Twenty-eight neodymium magnets, each about 5 mm wide, 6 long and 1.5 thick, turn round the stator of a drone motor. This part surrounds them, carries their flux from pole to pole and joins them to an aluminium bell. Heights are from the motor's mounting face. The magnets lie from 4.9 to 10.9 mm on a circle 53.56 mm across their backs. The bell's spigot has the same diameter from 8.9 to 12.5 mm, under a shoulder 56 mm across. The motor's fixed flange, 57 mm across, ends at 2.4 mm and must not be touched. It spins at up to 5,400 rpm outdoors, where bare steel would rust. The yearly number is 1,200.

The flux path asks for a magnetic material, so the ring is mild steel; aluminium here would waste the magnets. It is a plain turned ring, 56 mm outside and 53.6 inside, which leaves 0.04 mm on the diameter for adhesive at both magnets and spigot.

The wall is 1.2 mm. Half of one magnet's flux, at most about 1.1 T over 15 mm², crosses a section of 1.2 × 9.3 = 11.2 mm². That gives 1.5 T, short of saturation. The 9.3 mm height is more than the magnets need for cover, and the extra steel helps carry the flux.

The ring runs from the bell's shoulder at 12.5 mm down to 3.2 mm, so it clears the fixed flange by 0.8 mm. Paint keeps off rust. The bore and the upper end are masked for it, as a usual coat is 0.02 mm thick or more and would fill the 0.02 mm a side that the adhesive needs. After gluing, the bare steel between the magnets and in the 1.7 mm of bore below them is painted with a brush.

The model, in build123d:

```python
"""Rotor ring, from its lower end, which lies 3.2 mm above the motor's mounting face."""

import math
from functools import cache
from build123d import *

MOTOR_D = 56
RING_BORE = 53.6
RING_Z = 3.2
RING_TOP = 12.5


def rounded(points):
    """A face through corners (x, y), or (x, y, radius)."""
    corners, edges, stops = [Vector(p[0], p[1]) for p in points], [], []
    for k, (point, here) in enumerate(zip(points, corners)):
        back, on = (corners[k - 1] - here).normalized(), (corners[(k + 1) % len(points)] - here).normalized()
        if len(point) < 3 or not point[2]:
            stops.append((here, None, here))
            continue
        half = math.acos(back.dot(on)) / 2
        reach = point[2] / math.tan(half)
        stops.append((here + back * reach, here + (back + on).normalized() * (point[2] / math.sin(half) - point[2]), here + on * reach))
    for (start, middle, end), following in zip(stops, stops[1:] + stops[:1]):
        if middle is not None:
            edges.append(Edge.make_three_point_arc(start, middle, end))
        if (following[0] - end).length > 1e-6:
            edges.append(Edge.make_line(end, following[0]))
    face = Face(Wire(edges))
    return face if face.normal_at().Z > 0 else -face


def revolved(profile):
    """A round piece about z, from its corners (radius, z)."""
    with BuildPart() as piece:
        with BuildSketch(Plane.XZ) as section:
            add(rounded(profile))
        revolve(section.sketch, axis=Axis.Z)
    return piece.part


def tube_profile(outside, bore, length, edge=0.0):
    r, b = outside / 2, bore / 2
    if not edge:
        return [(b, 0), (r, 0), (r, length), (b, length)]
    return [(b, 0), (r - edge, 0), (r, edge), (r, length - edge), (r - edge, length), (b, length)]


@cache
def ring(outside, bore, length, edge=0.0):
    return revolved(tube_profile(outside, bore, length, edge))


@cache
def make_rotor_ring():
    return ring(MOTOR_D, RING_BORE, RING_TOP - RING_Z)


result = make_rotor_ring()
```
